- Locks a tube cartridge in a gas controller's plastic housing, and is pushed out by hand tool when the cartridge is changed.
- All sizes are from the cartridge's axis.
- Cartridge: outside 15.4, with a groove 13.8 in diameter and 2.1 wide. Housing bore: about 15.6.
- The housing has a slot across the bore, 2.1 wide and 15.8 high, open to one side 14.5 away. Beyond the axis it becomes two slots, 2.5 wide, from 4.7 to 7.9 above and below, which leave through the other side 9.5 away.
- Gas pushes the cartridge outward along its axis with 114 N, and with 342 N at burst pressure.
- Must not work loose; indoor, dry.
- Two per unit, 40,000 a year.

The piece has to slide in from one side, hold itself and come out again, so it is a spring: a U bent from flat 301 stainless wire, 0.7 × 1.8 mm.

The back and both legs lie in the cartridge's groove. The corners, bent to a 3.2 mm centreline radius, reach 9.3 mm from the axis and the tips about 10 mm. Both lie outside the bore, so they bear on the housing.

The 1.8 mm side lies along the thrust. At burst the back takes about a third of 342 N over some 7 mm: 114 × 7 / 8 = 100 N·mm on 0.38 mm³, or 260 MPa, which is moderate for hard spring wire.

The tips lean in by 6° and stand 12.3 mm apart inside. They must open to 13.8 mm to pass the groove, and that keeps the clip in. They end inside the far face, where a tool can push them back.

The model, in build123d:

```python
"""Port clip. A U of flat wire round the cartridge's groove; its tips lean in and keep it there."""

from build123d import *

GROOVE_D = 13.8
CLIP_W = 1.8
CLIP_T = 0.7
CLIP_BEND = 3.2
CLIP_TIP = 7.2
CLIP_ANGLE = 6
CLIP_R = (GROOVE_D + CLIP_T) / 2
CLIP_BACK, CLIP_LEG = CLIP_R - CLIP_BEND, CLIP_R - CLIP_BEND + 0.3  # straights: half the back, a leg

with BuildPart() as clip:
    with BuildSketch():
        with BuildLine():
            back = Line((-CLIP_R, 0), (-CLIP_R, CLIP_BACK))
            corner = JernArc(back @ 1, back % 1, CLIP_BEND, -90)
            leg = Line(corner @ 1, corner @ 1 + (CLIP_LEG, 0))
            knee = JernArc(leg @ 1, leg % 1, CLIP_BEND, -CLIP_ANGLE)
            Line(knee @ 1, knee @ 1 + (knee % 1) * CLIP_TIP)
        trace(line_width=CLIP_T)
    extrude(amount=CLIP_W / 2, both=True)
    mirror(about=Plane.XZ)

result = clip.part
```
